The underside of a free-standing food warmer, 1,500 a year. Positions are (x, y) from the centreline and the cabinet's front.

The cabinet is 356 wide and 620 deep outside. Its side walls have flanges reaching 22 mm inward, with M4 threads at x = ±166, y = 35, 310 and 585. The plate goes up against them. Four rubber feet of 24 mm diameter sit below it on M4 screws at (±141, 60) and (±141, 590). A pan with a 156 N bag stands on four 7.9 mm posts at (±110, 128) and (±110, 458), and an M4 stud comes down through each post and is nutted below.

When somebody leans on the machine, a front foot pushes up with about 160 N. The plate must not take a permanent bend, and it gets wet when the counter is wiped.

The feet decide the thickness. Each stands 15 mm inside the edge of the side flange, so 160 N bends the plate with 2.4 Nm. Over a strip 50 mm wide that is about 80 MPa in 1.9 mm sheet. In 1.21 mm sheet it would be nearly 200 MPa, at the yield of 304. I take 1.9 mm 304, flat and laser cut, with no bends.

At 353.6 x 617.6 mm it stays 1.2 mm inside the cabinet's outline all round, with 4 mm corners, so no edge sticks out.

The foot holes are 4.5 mm. The holes for the studs and the flange screws are 5.3 mm, because welds or bends lie between those points and scatter their positions.

The model, in OpenSCAD:

```openscad
// Bottom cover.

$fn = 96;

BOTH = [-1, 1];
T = 1.21;
T_STOUT = 1.9;
CLEAR_4 = 4.5;  // clearance holes
LOOSE_4 = 5.3;  // clearance holes where bends or welds lie between the holes of a pattern
W = 356;
D = 620;
FEET = [for (s = BOTH, y = [60, D - 30]) [s * 141, y]];
FLANGE_X = W / 2 - 12;  // middle of the sides' flanges
BOTTOM_SCREWS = [for (s = BOTH, y = [35, D / 2, D - 35]) [s * FLANGE_X, y]];
PAN_Y = 293;
STUDS = [for (s = BOTH, k = BOTH) [s * 110, PAN_Y + k * 165]];

module cover() {
    translate([0, D / 2])
        offset(r = 4)
            offset(delta = -4)
                square([W - 2 * T, D - 2 * T], center = true);
}

module holes() {
    for (p = FEET)
        translate(p) circle(d = CLEAR_4);
    for (p = concat(STUDS, BOTTOM_SCREWS))
        translate(p) circle(d = LOOSE_4);
}

linear_extrude(height = T_STOUT)
    difference() {
        cover();
        holes();
    }
```
